Under the vertical-shaft engine of a mower, the 3 mm deck needs local reinforcement that also centres the engine. The engine weighs 15 kg, gives 12 N m at 3,000 rpm, and takes shocks when its blade hits a stump. Its foot has a 70 mm pilot, 8 mm deep, and three M8 threads on a 203 mm circle, at 30°, 150° and 270° from the machine's left, counted anticlockwise from above; the deck's own opening is 72 mm, and its three holes for the bolts are 9 mm. With the crankshaft's axis as datum, a rib stands on the deck with its front face 86 mm to the rear, and another crosses below the deck 117 mm to the front. Make 400 a year, for use in wet grass and oil.

The bolts pull on three small spots of thin deck, so the plate has to spread their load to both ribs. It doubles the deck with another 3 mm of S235, welded on. At 6 mm together, the pilot still passes through by 2 mm.

The outline follows the bolts. It is 224 mm wide along the rear rib, where two of them sit, and narrows to a rounded nose round the third. The nose ends 126 mm ahead of the axis, so it passes over the front rib.

The centre hole is 70.4 mm, which leaves 0.2 mm round the pilot. The deck's opening leaves 1 mm, so this plate alone centres the engine. But the bolts also pass the deck's 9 mm holes, which leave 0.5 mm round them. The engine can shift by the pilot's 0.2 mm to meet them, so the plate may lie at most 0.7 mm out on the deck, and two 8.9 mm pins through the bolt holes of both must hold it while it is welded. The bolt holes are 9 mm. The part is flat and laser-cut, so pilot and bolt holes come from one set-up.

The part in CadQuery (millimetres):

```python
"""Engine plate. Doubles the deck from rib to rib and takes the engine's pilot; origin on the blade's axis."""

import math
import cadquery as cq

CLEAR = {3: 3.4, 4: 4.5, 5: 5.5, 6: 6.6, 8: 9, 10: 11, 12: 13}  # clearance holes, ISO 273
BLADE_Y = -60
RIB_T = 4
RIB_Y = (-177, 28)
ENGINE_PCD, ENGINE_PILOT, ENGINE_BOLT_ANGLES = 203, 70, (30, 150, 270)  # 8 inch engine flange
SEAT_T, SEAT_X, SEAT_WIDE_Y, SEAT_NOSE = 3, 112, 40, (26, -126)  # the plate that doubles the deck under the engine


def polar(radius, angle):
    return radius * math.cos(math.radians(angle)), radius * math.sin(math.radians(angle))


ENGINE_BOLTS = [polar(ENGINE_PCD / 2, angle) for angle in ENGINE_BOLT_ANGLES]

left = [(SEAT_X, RIB_Y[1] - RIB_T / 2 - BLADE_Y), (SEAT_X, SEAT_WIDE_Y), SEAT_NOSE]
plate = (
    cq.Workplane("XY")
    .polyline(left + [(-x, y) for x, y in left[::-1]])
    .close()
    .extrude(SEAT_T)
    .edges("|Z and (not (<Y or >Y))")
    .fillet(30)
    .edges("|Z and <Y")
    .fillet(20)
)
plate = (
    plate.faces(">Z")
    .workplane(origin=(0, 0, 0))
    .hole(ENGINE_PILOT + 0.4)
    .pushPoints(ENGINE_BOLTS)
    .hole(CLEAR[8])
)

result = plate
```
